- Job: side wall between the floor and top of a small test block. Visitors look through it at a moving beam.
- Floor and top are 60 apart. Both have countersunk holes for M4 × 30 screws, which reach 18 into this wall.
- Datum: the wall's front end, which meets the back of the front wall. The screws come at 13 and 181 from there, above and below, 6 in from the outer face. The block ends 206 from the datum.
- Load: a hand on a clamp pushes sideways with 30 N, 110 above the top plate, which is 12 thick. The punch lifts the top with 10 N.
- The block comes apart for service now and then.
- Two per instrument, six a year.

Screws enter this wall edge-on, and that settles its thickness. An M4 thread in the middle of a 12 mm edge has 4 mm of material on each side. Polycarbonate is used because it is clear and stands a thread so near a face; acrylic would be likelier to crack there.

The wall is 206 × 60 × 12, milled to size and then drilled and tapped in a jig. The threads are 20 deep for 18 of screw, with drill holes of 23. The holes from above and below share one line, and their points stay about 12 mm apart.

If one wall took the whole 30 N sideways, it would see 30 × (110 + 12 + 60) = 5,460 N mm on a section modulus of 206 × 12² / 6 = 4,944 mm³, or 1.1 MPa. The piece is the same both ways up, so one drawing serves left and right.

The part in CadQuery (millimetres):

```python
"""Block side, lying flat. x runs to the rear from the middle of its length, so the datum, its front end, is at x = -103; y runs up from mid-height.
SIDE_SCREW_Y is measured from the front of the block, 12 ahead of the datum."""

import math
import cadquery as cq

BLOCK_D = 218
BLOCK_H = 84
PLATE = 12
BLOCK_WALL_H = BLOCK_H - 2 * PLATE
SIDE_SCREW_Y = (25, 193)
WALL_TAP, WALL_DRILL = 20, 23
TAP_DRILL = {3: 2.5, 4: 3.3, 5: 4.2, 6: 5}
POINT = 0.5 / math.tan(math.radians(59))  # length of a drill's point, in diameters


def tapped(size, depth, drill_depth):
    """A tapped blind hole along -y from the origin, ending in the drill's point."""
    d = TAP_DRILL[size]
    return (
        cq.Workplane("XY")
        .polyline([
            (0, 0),
            (size / 2, 0),
            (size / 2, -depth),
            (d / 2, -depth),
            (d / 2, -drill_depth),
            (0, -drill_depth - POINT * d),
        ])
        .close()
        .revolve(360, (0, 0, 0), (0, 1, 0))
    )


SIDE_L, SIDE_MID = BLOCK_D - PLATE, (BLOCK_D + PLATE) / 2
SIDE_HOLES = [y - SIDE_MID for y in SIDE_SCREW_Y]

wall = cq.Workplane("XY").box(SIDE_L, BLOCK_WALL_H, PLATE, centered=(True, True, False))
for x in SIDE_HOLES:
    hole = tapped(4, WALL_TAP, WALL_DRILL).translate((x, BLOCK_WALL_H / 2, PLATE / 2))
    wall = wall.cut(hole).cut(hole.mirror("XZ"))

result = wall
```
